- Skin of a foam-filled wing on the right side of an underwater vehicle. It streamlines a vertical thruster and adds at least 7 kg of lift.
- Datum: the thruster duct's axis, at mid-height of the wing.
- Duct: 203.2 mm outside. Its flange lies under the wing, 72 mm below the datum.
- Hull side: 138 mm inboard. Next wing section: from 172 mm aft.
- Two vertical sleeves, 15.9 mm across, stand 137 mm ahead and aft, 80 mm inboard; they carry the bolts' clamping force.
- Searchlight: 60 long, 84 wide, 54 mm high, centred 366 mm ahead, 80 mm inboard, 35 mm below. It shines forward.
- Motor plug: 25 mm hole from the hull side to the duct, 24 mm below the datum.
- Foam of 320 kg/m³, which stands 8 MPa, is poured in afterwards. 300 m depth.
- At most 200 mm outboard. 12 a year.

Twelve closed, hollow skins a year suit rotomoulding in polyethylene: the mould is cheap and no laminating is needed. The skin is 5 mm thick. The foam carries the depth, since it stands 8 MPa and the sea gives 3.

The float is 582 mm long and 144 mm thick. In plan it curves outward from the hull to 157 mm outboard, and its outer edges are rounded to 68 mm to part the water. Inside there is room for about 11 litres of foam, which lift 11 × (1.025 − 0.32) = 7.8 kg.

The duct's hole is moulded by cores from both faces with 3 degrees of draft. It is narrowest at mid-height, where it still clears the duct by 0.9 mm. The lamp's bay takes the lower front inner corner, also with draft, and leaves at least 5 mm round the lamp.

Holes for sleeves and plug are drilled after moulding, with two of 3.4 mm on top that let air out as the foam rises. A slot goes through near the front. It too is moulded by cores with draft from both faces, so it measures 84 × 22 mm there and narrows to 76 × 14 mm at mid-height.

The part in CadQuery (millimetres):

```python
"""Starboard float."""

from math import cos, radians, sin, tan
import cadquery as cq

SIDES = (-1, 1)
SKIN = 5
MOULD_EDGE = 6
CORE_DRAFT = 3  # degrees, on what a moulding shrinks onto
PILOT_D = 3.4
SLEEVE_HOLE = 16
CORNERS = {0: MOULD_EDGE, SKIN: 1.7}  # radii of the skin's outside and its inside
WING_Z = -115
WING_HALF = 72
WING_ROOT_Y = 267
WING_FRONT = 838
FLOAT_END = 1420
WING_ARCS, WING_EDGE = ((230, 50), (486, 40)), 68
DUCT_X = 1250
DUCT_Y = 400
DUCT_R = 101.6
FLOAT_SCREW_X, FLOAT_SCREW_Y, SLOT_X, SLOT_Y, SLOT = 137, 320, 1000, 329, (84, 22)
FLOAT_VENTS = ((1160, 285), (1387, 285))
LAMP_BAY = (922, 370, -118)
LIFT_GLAND_Z = -24
PLUG_HOLE_D = 25


def wing_edge(inset):
    """The arcs of the wing's edge, as three points each."""
    x, y, heading = WING_FRONT - DUCT_X, WING_ROOT_Y - DUCT_Y, 180
    parts = []
    for r, angle in WING_ARCS:
        cx, cy = x - r * cos(radians(heading)), y - r * sin(radians(heading))
        turns = [radians(heading - angle * k) for k in (0, 0.5, 1)]
        parts.append([(cx + (r - inset) * cos(a), cy + (r - inset) * sin(a)) for a in turns])
        heading -= angle
        x, y = cx + r * cos(radians(heading)), cy + r * sin(radians(heading))
    return parts


def sharp_edges(body):
    """The edges where two faces meet at more than 18 degrees."""
    faces = [(face, face.Edges()) for face in body.val().Faces()]
    sharp = []
    for edge in body.val().Edges():
        middle = edge.positionAt(0.5)
        pair = [face.normalAt(middle) for face, edges in faces if any(edge.isSame(e) for e in edges)]
        if len(pair) == 2 and pair[0].getAngle(pair[1]) > radians(18.2):
            sharp.append(edge)
    return body.newObject(sharp)


def float_form(inset):
    """The starboard float, or the room inside it, about its duct."""
    root, back, half, reach = WING_ROOT_Y - DUCT_Y + inset, FLOAT_END - DUCT_X - inset, WING_HALF - inset, WING_HALF + 1
    front, top = wing_edge(inset)
    body = (
        cq.Workplane("XY", origin=(0, 0, -half))
        .moveTo(*front[0])
        .threePointArc(front[1], front[2])
        .threePointArc(top[1], top[2])
        .lineTo(back, top[2][1])
        .lineTo(back, front[0][1])
        .close()
        .extrude(2 * half)
    )
    body = (
        body.edges()
        .filter(lambda e: abs(e.Center().z) > half - 1 and e.Center().y > root + 1 and e.Center().x < back - 1)
        .fillet(WING_EDGE - inset)
    )
    body = body.intersect(cq.Workplane("XY", origin=(0, root, 0)).box(1000, 1000, 1000, centered=(True, False, True)))

    for z in (-reach, reach):
        face = cq.Plane(origin=(0, 0, z), xDir=(1, 0, 0), normal=(0, 0, -z / reach))
        cores = (
            cq.Workplane(face)
            .circle(DUCT_R + 0.9 + inset + reach * tan(radians(CORE_DRAFT)))
            .moveTo(SLOT_X - DUCT_X, (SLOT_Y - DUCT_Y) * face.yDir.y)
            .slot2D(SLOT[0] + 2 * inset, SLOT[1] + 2 * inset)
            .extrude(reach, taper=CORE_DRAFT)
        )
        body = body.cut(cores)
    body = sharp_edges(body).fillet(CORNERS[inset])

    flare = inset + 150 * tan(radians(CORE_DRAFT))
    bay = (
        cq.Workplane("XY", origin=(0, 0, LAMP_BAY[2] - WING_Z + inset - 150))
        .center(LAMP_BAY[0] - DUCT_X + flare - 80, LAMP_BAY[1] - DUCT_Y + flare - 80)
        .rect(160, 160)
        .extrude(150, taper=CORE_DRAFT)
        .edges()
        .fillet(7 + inset)
    )
    body = body.cut(bay)
    return sharp_edges(body).fillet(CORNERS[inset])


bolts = (
    cq.Workplane("XY", origin=(0, 0, WING_HALF + 0.5))
    .pushPoints([(s * FLOAT_SCREW_X, FLOAT_SCREW_Y - DUCT_Y) for s in SIDES])
    .circle(SLEEVE_HOLE / 2)
    .extrude(-(2 * WING_HALF + 1.5))
)

cable = (
    cq.Workplane("XZ", origin=(0, WING_ROOT_Y - DUCT_Y - 0.5, LIFT_GLAND_Z))
    .circle(PLUG_HOLE_D / 2)
    .extrude(-36.5)
)

# The air leaves by these holes as the foam rises; screws close them.
vents = (
    cq.Workplane("XY", origin=(0, 0, WING_HALF + 0.5))
    .pushPoints([(x - DUCT_X, y - DUCT_Y) for x, y in FLOAT_VENTS])
    .circle(PILOT_D / 2)
    .extrude(-21.5)
)

result = float_form(0).cut(float_form(SKIN)).cut(bolts).cut(cable).cut(vents)
```
